- A small plastic roller guides a magnetic sensor along a pipe wall. This axle carries the roller on the side of its lever.
- All distances are from the lever's middle plane. The lever's head is 9.5 mm wide, with a 10 mm bore through it.
- The roller runs beside the lever. Its 10 mm bore is 2.74 mm long. Its outer side is recessed, 14.5 mm across and 1.08 mm deep, and ends at 8.65 mm. Nothing may stand out beyond that.
- The sensor's brass sleeve, 6.45 mm across with a flat on one side, crosses the axle at right angles in the middle plane. It must slide 5 mm for setting, then stay put and not turn.
- Load: about 1.3 N at the roller, plus tugs on the sensor's lead.
- Dry, outdoors, non-magnetic; 1,200 a year.

Brass C360 is non-magnetic, turns cleanly and runs dry against a plastic roller. The journal is 9.94 mm, which leaves the roller 0.06 mm of play. The head, 14 mm across and 1 mm thick, sinks into the roller's recess. Between head and lever there are 2.9 mm, so the roller has 0.16 mm of side play.

The journal is 12.4 mm long and ends flush with the lever's far side. A reamed 6.5 mm hole crosses it 7.65 mm from the head. The sensor's sleeve passes through this hole and so keeps the axle in the lever; no clip or nut is needed. The walls beside the hole are 1.7 mm thick, ample for these loads.

An M3 thread runs down the axis from the head to the cross hole. Its set screw presses on the sleeve's flat, which locks height and angle together and can be reached from outside with the roller in place.

The model, in OpenSCAD:

```openscad
/*
Roller axle. The probe's sleeve passes through it and keeps it in the lever; the set screw in its middle clamps the two, brass on brass.

The axle lies along z, its head toward +z. z = 0 is the head's inner face, 7.65 mm from the lever's middle plane, which lies at z = -7.65.
*/

$fn = 96;
eps = 0.01;

LEAD_IN = 0.4;
ROLLER_T = 3.6;
ROLLER_BOSS = 0.3;
ROLLER_BORE = 10;
ROLLER_HEAD_D = 14;
ROLLER_HEAD_T = 1;
HEAD_W = 9.5;
ROLLER_Y = HEAD_W / 2 + ROLLER_BOSS + ROLLER_T / 2;
PROBE_D = 6.5;
SET_SCREW_D = 3;
SET_SCREW_PITCH = 0.5;

ROLLER_JOURNAL = ROLLER_BORE - 0.06;
PROBE_IN_AXLE = ROLLER_HEAD_T - ROLLER_T / 2 - ROLLER_Y;
ROLLER_AXLE_END = PROBE_IN_AXLE - HEAD_W / 2;
TAP_DEPTH = ROLLER_HEAD_T - PROBE_IN_AXLE - PROBE_D / 2 + 2 * SET_SCREW_PITCH;

// The turned piece, with the outer edge broken at both ends.
module turned() {
    rotate_extrude()
        polygon([
            [0, ROLLER_AXLE_END],
            [ROLLER_JOURNAL / 2 - LEAD_IN, ROLLER_AXLE_END],
            [ROLLER_JOURNAL / 2, ROLLER_AXLE_END + LEAD_IN],
            [ROLLER_JOURNAL / 2, 0],
            [ROLLER_HEAD_D / 2, 0],
            [ROLLER_HEAD_D / 2, ROLLER_HEAD_T - LEAD_IN],
            [ROLLER_HEAD_D / 2 - LEAD_IN, ROLLER_HEAD_T],
            [0, ROLLER_HEAD_T]
        ]);
}

module axle() {
    difference() {
        turned();

        // The probe's sleeve, across the journal.
        translate([0, 0, PROBE_IN_AXLE])
            rotate([90, 0, 0])
                cylinder(d = PROBE_D, h = ROLLER_BORE + 1, center = true);

        // The set screw, from the head into the sleeve's hole.
        translate([0, 0, ROLLER_HEAD_T - TAP_DEPTH])
            cylinder(d = SET_SCREW_D, h = TAP_DEPTH + eps);
    }
}

axle();
```
